- Right side panel of a toy helicopter that becomes the robot's arm. It carries the wing, engine pod and fist.
- Datum: floor under the rear axle, robot standing; x rearward, z up, "out" from the centre plane, in mm.
- Two links carry the panel on upright 3 mm pins, 24 long, at (x, out) = (-58.1, 88.5) and (-72.1, 94.5). Their ends fill z 165.5 to 185 and turn 66 degrees.
- Pod: stands against out 108, with screw bosses at (x, z) = (-26, 206) and (6, 206).
- Wing: root against out 108, x -57 to 2, z 178 to 190. Its tongue, x -40 to -20 and z 182.5 to 185.5, enters 5 deep. Screw positions are (-47, 184) and (-13, 183).
- Fist: on the inner side at out 101, with its screw at (-59, 197) and a 2.4 peg at (-77, 197).
- The whole arm weighs about 80 g. The shoulder yields to a knock of about 6 N. At the wing's tip, out 224, such a knock puts about 55 N on each pin, because the links stand only 14.7 apart.
- 100,000 a year. No screw heads may show outside.

Wing and pod hang on the outside of this panel, and their screws and the links work from the inside, so the part is an open ABS shell, drawn outward, with a 1.6 mm face and rolled edges. The panel's inner face stands 1.6 mm in from the outline at the opening and 1.7 at out 104, so it lets the core go and leaves a side wall of 1.5 mm there. At 1.4 the wall would thin to 1.2 mm, and the face would lean the wrong way and catch the core by 0.15 mm.

Two shelves reach inward above and below the links' ends, and each pin is tight in both. Held at both ends over some 20 mm, the pins keep the wing level far better than pins standing in one shelf. Two upright ribs tie the shelves together. Two side cores form the pin holes, because these run across the draw.

The wing's tongue fits a slot and takes its weight, so the two wing screws only clamp. Pod and wing screws go in from the inside through plain holes and stay hidden. The fist gets a boss and a peg hole, 2 mm inboard of the shell's rim. A box-shaped forearm stands out behind the fist. Panel lines 0.4 mm deep dress the outside.

The model, in CadQuery:

```python
"""Arm shell right."""

import math
import cadquery as cq

PLAN = "XY"
SIDE = "XZ"
WALL = 1.6
SEAM_W, SEAM_DEPTH = 0.8, 0.4  # the panel lines that are moulded into the skins
DRAFT, RIB_DRAFT = 1, 0.6  # upright walls lean by this
CLEAR = 2.9
SMALL_PILOT = 1.7
SMALL_CLEAR = 2.5
SMALL_BOSS = 4.6
SMALL_PILOT_DEPTH = 5.6
PIN_TIGHT = 2.97
SHOULDER, GUIDE_PIVOT, ARM_LINK, ARM_ANGLE = (-66, 32), (-80, 38), 57, 8
GUIDE_Z = 165.5
ELBOW_TOP = 185
ARM_SWING = (ARM_LINK * math.sin(math.radians(ARM_ANGLE)), ARM_LINK * math.cos(math.radians(ARM_ANGLE)))
ELBOW, GUIDE_END = [(x + ARM_SWING[0], out + ARM_SWING[1]) for x, out in (SHOULDER, GUIDE_PIVOT)]
ARM_RIM, ARM_FACE = 101, 108
ARM_PANEL = [(-87, 216, 4), (-87, 194, 6), (-120, 177, 3), (-124, 159, 3), (-66, 151), (-14, 160), (24, 170, 8), (31, 205, 12), (29, 216, 4)]
ARM_ROLL = [(ARM_RIM, 0), (104.5, 0.2), (107, 2.6), (ARM_FACE, 5.5)]  # how its edge rolls over: out, and how far in
ARM_SEAMS = [((-100, 164), (-100, 183)), ((-70, 179), (-70, 210)), ((-114, 170), (-81, 170))]
ARM_NOTCH = [(-110, 150), (-103, 162, 1), (-99, 150)]
SPONSON = [(-96, 153, 2), (-52, 145, 10), (-18, 143, 6), (-12, 177, 6), (-70, 177, 10)]
SPONSON_ROLL = [(ARM_RIM, 0), (108.5, 1.5), (113, 4.5), (115, 9)]
POD_SCREWS = [(-26, 206), (6, 206)]
WING_SCREWS = [(-47, 184), (-13, 183)]
WING_TONGUE = (-40, -20, 182.5, 185.5)
FIST_AT, FIST_SCREW, FIST_PEG = (-68, 197), 9, -9  # screw and peg


def contour(corners, inset=0.0):
    """A closed outline through corners (u, v) or (u, v, radius), drawn inset further in."""
    points = [cq.Vector(c[0], c[1]) for c in corners]
    sense = math.copysign(1, sum(a.cross(b).z for a, b in zip(points, points[1:] + points[:1])))
    bends = []
    for k, corner in enumerate(corners):
        before = (points[k] - points[k - 1]).normalized()
        after = (points[(k + 1) % len(points)] - points[k]).normalized()
        inward = cq.Vector(-before.y - after.y, before.x + after.x) * (sense / (1 + before.dot(after)))
        tip, turn = points[k] + inward * inset, math.atan2(before.cross(after).z, before.dot(after))
        if len(corner) == 2:
            bends.append([tip])
            continue
        radius = max(corner[2] - math.copysign(1, turn) * sense * inset, 0.2)
        reach, bulge = radius * math.tan(abs(turn) / 2), radius * (1 / math.cos(turn / 2) - 1)
        bends.append([tip - before * reach, tip + (after - before).normalized() * bulge, tip + after * reach])
    edges = []
    for bend, following in zip(bends, bends[1:] + bends[:1]):
        if len(bend) == 3:
            edges.append(cq.Edge.makeThreePointArc(*bend))
        edges.append(cq.Edge.makeLine(bend[-1], following[0]))
    return cq.Wire.assembleEdges(edges)


def lofted(view, sections, inset=0.0):
    """A solid through sections (height, corners) or (height, corners, inset)."""
    wires = [
        contour(s[1], inset + sum(s[2:])).moved(cq.Workplane(view).workplane(offset=s[0]).plane.location)
        for s in sections
    ]
    return cq.Workplane(obj=cq.Solid.makeLoft(wires, True))


def taper(length, draft=DRAFT):
    return abs(length) * math.tan(math.radians(draft))


def prism(view, corners, start, end, draft=DRAFT, inset=0.0):
    """An outline extruded from start to end, narrowing by its draft."""
    return lofted(view, [(start, corners), (end, corners, taper(end - start, draft))], inset)


def peg(view, at, d, start, end, draft=RIB_DRAFT):
    """A round post or hole, d across at start."""
    plane = cq.Plane.named(view)
    base = plane.toWorldCoords((*at, start))
    along = plane.zDir * math.copysign(1, end - start)
    return cq.Workplane(obj=cq.Solid.makeCone(d / 2, d / 2 - taper(end - start, draft), abs(end - start), base, along))


def bores(view, points, d, start, end):
    return cq.Workplane(view).workplane(offset=start).pushPoints(points).circle(d / 2).extrude(end - start)


def post(view, at, d, root, top):
    """A boss that is d across at its top and grows toward its root."""
    return peg(view, at, d + 2 * taper(top - root, RIB_DRAFT), root, top)


def pilot(view, at, d, mouth, bottom):
    """A blind hole with a lead-in."""
    step = math.copysign(0.3, bottom - mouth)
    return peg(view, at, d + 0.6, mouth, mouth + step, 45).union(peg(view, at, d, mouth + step, bottom))


def rect(u0, u1, v0, v1, *radius):
    return [(u0, v0, *radius), (u1, v0, *radius), (u1, v1, *radius), (u0, v1, *radius)]


def arm_skin(inset, reach=1.0):
    def rolled(outline, roll):
        rim = (roll[0][0] - reach * bool(inset), outline, inset)
        # Past its mouth the room is narrower by at least 0.1 all round, so that the core draws
        return lofted(SIDE, [rim, *[(out - inset * k / 3, outline, max(back + inset * (1 - k / 4), inset + 0.1)) for k, (out, back) in enumerate(roll) if k]])

    return rolled(ARM_PANEL, ARM_ROLL).union(rolled(SPONSON, SPONSON_ROLL))


def make_arm_shell_left():
    shelf = [(GUIDE_END[0] - 4.5, -120), (GUIDE_END[0] - 4, 4 - GUIDE_END[1], 3), (ELBOW[0] + 3.8, 5.5 - ELBOW[1], 3.6), (ELBOW[0] + 4.5, -120)]
    forearm = [(-52, 178.5), (-48.5, 203), (-4, 198), (-4, 178.5)]
    fist = [(FIST_AT[0] + x, FIST_AT[1]) for x in (FIST_SCREW, FIST_PEG)]

    shell = arm_skin(0).cut(arm_skin(WALL))

    shelves = [
        prism(PLAN, shelf, z - 3, z + 3, 0).intersect(prism(SIDE, rect(-90, -40, z - 1.35, z + 1.35), 116, 80, RIB_DRAFT))
        for z in (GUIDE_Z - 1.25, ELBOW_TOP + 1.25)
    ]
    shelves += [
        prism(SIDE, rect(x - 0.9, x + 0.9, GUIDE_Z - 1, ELBOW_TOP + 1), 116, 96, RIB_DRAFT)
        for x in (ELBOW[0] - 6, ELBOW[0] + 2)
    ]
    room = arm_skin(1, 20)
    for rib in shelves:
        shell = shell.union(rib.intersect(room))

    pad = prism(SIDE, rect(-42, -29, 156, 166, 2), 114.5, 115.6, 10).cut(
        prism(SIDE, rect(-39.5, -31.5, 158.5, 163.5, 1), 116, 115.1, 10)
    )
    collar = prism(SIDE, forearm, ARM_FACE - 1, 93).cut(prism(SIDE, forearm, 93, ARM_FACE, inset=1.8))
    shell = shell.union(pad).union(collar)
    for at in fist:
        shell = shell.union(post(SIDE, at, SMALL_BOSS, ARM_FACE - 1, 99))

    shell = (
        shell.cut(bores(SIDE, POD_SCREWS, CLEAR, 100, ARM_FACE))
        .cut(bores(SIDE, WING_SCREWS, SMALL_CLEAR, 100, ARM_FACE))
        .cut(prism(SIDE, rect(*WING_TONGUE), 100, ARM_FACE, 0, -0.1))
        .cut(pilot(SIDE, fist[0], SMALL_PILOT, 99, 99 + SMALL_PILOT_DEPTH))
        .cut(pilot(SIDE, fist[1], 2.6, 99, 103))
    )
    for (x0, z0), (x1, z1) in ARM_SEAMS:
        seam = (
            cq.Workplane(SIDE)
            .workplane(offset=ARM_FACE - SEAM_DEPTH)
            .center((x0 + x1) / 2, (z0 + z1) / 2)
            .rect(x1 - x0 + SEAM_W, z1 - z0 + SEAM_W)
            .extrude(SEAM_DEPTH + 0.3)
            .edges("|Y")
            .fillet(SEAM_W / 2 - 0.05)
        )
        shell = shell.cut(seam)
    return shell.cut(prism(SIDE, ARM_NOTCH, ARM_FACE + 1, ARM_RIM - 1)).cut(arm_holes())


def arm_holes(reach=GUIDE_Z - 4):
    return bores(PLAN, [(x, -out) for x, out in (ELBOW, GUIDE_END)], PIN_TIGHT, reach, ELBOW_TOP + 2.7)


result = make_arm_shell_left().mirror("XZ")
```
